When the pool robot's pump stops, the dirt must not fall back out of the filter basket. This piece shuts the basket's inlet by itself and opens again with the flow.

Datum: the centre of the inlet's flat top face.

- The opening is 152 mm wide and runs from 15 mm ahead of the datum to 7 mm behind it.
- The face round it measures about 166 × 38 mm and is 2.5 mm thick.
- Three 5 mm holes lie 12.5 mm behind the datum, in the middle and 55 mm to either side.
- The basket's walls leave 40 mm free ahead and behind, and more than 60 mm above.

Water comes up at 17 m³/h and carries leaves, sand and twigs. It should open by about 60°. It is fitted by hand from above, without tools, and can be replaced. Chlorinated water. 30,000 a year.

A flap that bends needs no hinge, and no pin that sand could jam. So it is a single sheet of moulded thermoplastic elastomer, 1.5 mm thick, 164 × 39 mm.

At 17 m³/h the water rises through the opening at about 1.4 m/s. Its dynamic pressure of 1 kPa on 3,300 mm² pushes with about 3 N, enough to fold so thin a sheet upward behind the opening. When the flow stops the sheet springs back, and the dirt above presses it down.

It overlaps the opening by 4.5 mm in front and 6 mm at each end, so it seals on a flat face and cannot be pushed through.

Three plugs are moulded on. Each is 5 mm thick and ends in a 6.4 mm barb with a tapered tip, which is pushed through its hole and snaps behind the 2.5 mm wall. The material is soft enough for the barbs to be stripped from the mould without slides.

The model, in build123d:

```python
"""Inlet flap. The brief's datum lies at (0, 216, 62) here; ahead is -y, and z points up."""

import math
from functools import cache
from build123d import *

X = Vector(1, 0, 0)
Z = Vector(0, 0, 1)
INTAKE_Y = 216
INTAKE_L = 156
PLUG_D = 5
FLAP_T = 1.5
FLAP_EDGE = 7
BASKET_WALL = 2.5
INLET_Z = 62
INLET_PLUGS = (-55, 0, 55)
INLET_PLUG_Y = 12.5


def tan(degrees):
    return math.tan(math.radians(degrees))


def level(z):
    """A plane at a height: sketches in x, y."""
    return Plane.XY.offset(z)


def rect(w, h, u=0, v=0):
    return [(u - w / 2, v - h / 2), (u + w / 2, v - h / 2), (u + w / 2, v + h / 2), (u - w / 2, v + h / 2)]


def inset(points, by, closed=True):
    """The corners of an anticlockwise outline, moved inward; by is one distance, or one for each corner."""
    p, out = [Vector(*q) for q in points], []
    for i, q in enumerate(p):
        ways = [(b - a).normalized() for a, b, there in ((p[i - 1], q, closed or i > 0), (q, p[(i + 1) % len(p)], closed or i < len(p) - 1)) if there]
        a, b = Z.cross(ways[0]), Z.cross(ways[-1])
        q = q + (a + b) * ((by[i] if isinstance(by, list) else by) / (1 + a.dot(b)))
        out.append((q.X, q.Y))
    return out


def outline(points, r=0):
    """A closed wire through corners, rounded by r: one radius, or one for each corner."""
    p, ends, edges = [Vector(*q) for q in points], [], []
    for i, q in enumerate(p):
        radius = r[i] if isinstance(r, list) else r
        a, b = (p[i - 1] - q).normalized(), (p[(i + 1) % len(p)] - q).normalized()
        half = math.acos(max(-1, min(1, a.dot(b)))) / 2
        ends.append([q + a * (radius / math.tan(half)), q + (a + b).normalized() * (radius / math.sin(half) - radius), q + b * (radius / math.tan(half))] if radius else [q])
    for this, after in zip(ends, ends[1:] + ends[:1]):
        edges += [Edge.make_three_point_arc(*this)] if len(this) > 1 else []
        edges.append(Edge.make_line(this[-1], after[0]))
    return Wire(edges)


def slab(plane, points, length, draft=0, r=0):
    """An anticlockwise outline drawn out from a plane, along its normal or against it; it narrows by the draft."""
    if not draft:
        return Solid.extrude(Face(plane * outline(points, r)), plane.z_dir * length)
    by = abs(length) * tan(draft)
    far = [v and max(v - by, 0.3) for v in r] if isinstance(r, list) else r and max(r - by, 0.3)
    return Solid.make_loft([plane * outline(points, r), plane.offset(length) * outline(inset(points, by), far)], ruled=True)


def turned(profile, at=(0, 0, 0)):
    """A solid of revolution about an upright axis, from corners (radius, z)."""
    return Solid.revolve(Face(Plane.XZ * outline(profile)), 360, Axis.Z).moved(Location(at))


def plugged_flap(width, height, plugs, wall):
    """A soft flap that hangs from a row of barbed plugs, which snap through a wall."""
    with BuildPart() as flap:
        add(slab(level(0), rect(width, height, 0, FLAP_EDGE - height / 2), -FLAP_T, r=4))
        add([turned([(0, -1), (PLUG_D / 2, -1), (PLUG_D / 2, wall), (3.2, wall), (3.2, wall + 0.8), (1.5, wall + 4), (0, wall + 4)], (x, 0, 0)) for x in plugs])
    return flap.part


@cache
def make_inlet_flap():
    """The flow lifts it; when the pump stops it keeps the dirt in the basket."""
    with BuildPart() as flap:
        with Locations(Plane((0, INTAKE_Y + INLET_PLUG_Y, INLET_Z), x_dir=-X, z_dir=-Z).location):
            add(plugged_flap(INTAKE_L + 8, 39, INLET_PLUGS, BASKET_WALL))
    return flap.part


result = make_inlet_flap()
```
